- Closes the back of a wheel-drive housing against dust. The rover's flat wall lies directly behind it.
- Datum: the wall's face, and the wheel axle's height (up is positive).
- The housing's seat is 1.7 deep and 40 high at the top. It is 12.2 wide above +13.2 and 10.2 wide from there down to -4.6.
- A gearmotor 12 wide stands inside, its near face 1.8 from the wall, from +13.3 up to +37.3. It must not rattle. A foam pad 6 x 13 x 1.5 is available.
- Below it, a plain bush of 4.5 diameter, from +8.25 to +12.5, has its axis 6.8 from the wall. It lies in an open slot of the housing. Its flange, 7.5 in diameter, sits at its lower end, from +7.5 to +8.25, and must stay clear.
- Gear forces push the bush toward the wall with about 12 N. It must be held without being pinched onto its shaft.
- Two 2.2 mm screws pass at +10.5, 4.2 either side of the middle.
- Four per rover, 400 a year.

The bush decides this piece. A tongue 4.1 wide and 3.65 long reaches in from the cover and stops 0.1 mm short of the bush. That is close enough to hold the gear mesh under 12 N, yet it cannot squeeze the bush onto the shaft. Powder printing does not hold 0.1 mm, so the tongue is printed high and milled to size, together with the rim that lies on the housing's seat.

The rest is a flat PA12 plate 1.7 mm thick, flush with the housing so that the wall backs it. It follows the stepped seat with 0.2 mm of play.

A recess of 7 x 14 mm, 0.9 deep, takes the foam pad. The pad stands 0.5 mm past the motor's face, so a third of its thickness is squeezed and the motor stays quiet.

The two screws run so near the sides that closed holes would leave no edge. They pass through notches open to the outside.

The model, in build123d:

```python
"""Leg cover. Lies between leg and wall."""

import math
from build123d import *

TAP_CLEAR = 2.4
LEG_W = 14.6
LEG_FOOT_W = 12.6
LEG_STEP = 12
LEG_FOOT = -5.8
LEG_WALL, LEG_SEAT, COVER_TOP = 1.2, 1.7, 40  # side wall; depth and end of the cover's seat
LEG_SCREWS = [(-4.2, 10.5), (4.2, 10.5)]  # driven from outside, behind the wheel
MITRE_BACK = 7.5
SHAFT_BUSH_OD = 4.5
SHAFT_BUSH_L = 5
SHAFT_BUSH_T = 0.75
MOTOR_Z = 6.8
THRUST_Y = MITRE_BACK + SHAFT_BUSH_T
TONGUE_PLAY = 0.1  # between the bush and the cover's milled tongue
TONGUE_TOP = MOTOR_Z - SHAFT_BUSH_OD / 2 - TONGUE_PLAY
MOTOR_PAD, MOTOR_PAD_Y, MOTOR_PAD_SEAT = (6, 13, 1.5), 30, 0.8  # foam in the cover, a third squeezed
UP = (Align.CENTER, Align.CENTER, Align.MIN)


def block(xs, ys, zs, mode=Mode.ADD):
    """Adds to the part in hand the box between these bounds, or cuts it out."""
    box = Solid.make_box(abs(xs[1] - xs[0]), abs(ys[1] - ys[0]), abs(zs[1] - zs[0]), Plane((min(xs), min(ys), min(zs))))
    add(box, mode=mode)


def both(half):
    return -half, half


def leg_outline(inset):
    with BuildSketch() as outline:
        top = COVER_TOP + LEG_WALL
        for width, bottom in ((LEG_W, LEG_STEP), (LEG_FOOT_W, LEG_FOOT)):
            with Locations((0, (top + bottom) / 2)):
                Rectangle(width - 2 * inset, top - bottom - 2 * inset)
    return outline.sketch


with BuildPart() as cover:
    extrude(leg_outline(LEG_WALL + 0.2), amount=LEG_SEAT)
    block(both(SHAFT_BUSH_OD / 2 - 0.2), (THRUST_Y + 0.3, MITRE_BACK + SHAFT_BUSH_L - 0.3), (0, TONGUE_TOP))
    with Locations((0, MOTOR_PAD_Y, MOTOR_PAD_SEAT)):
        Box(MOTOR_PAD[0] + 1, MOTOR_PAD[1] + 1, LEG_SEAT, align=UP, mode=Mode.SUBTRACT)
    with BuildSketch():
        with Locations(*[(x + math.copysign(1, x), y) for x, y in LEG_SCREWS]):
            SlotCenterToCenter(2, TAP_CLEAR)
    extrude(amount=LEG_SEAT, mode=Mode.SUBTRACT)

result = cover.part
```
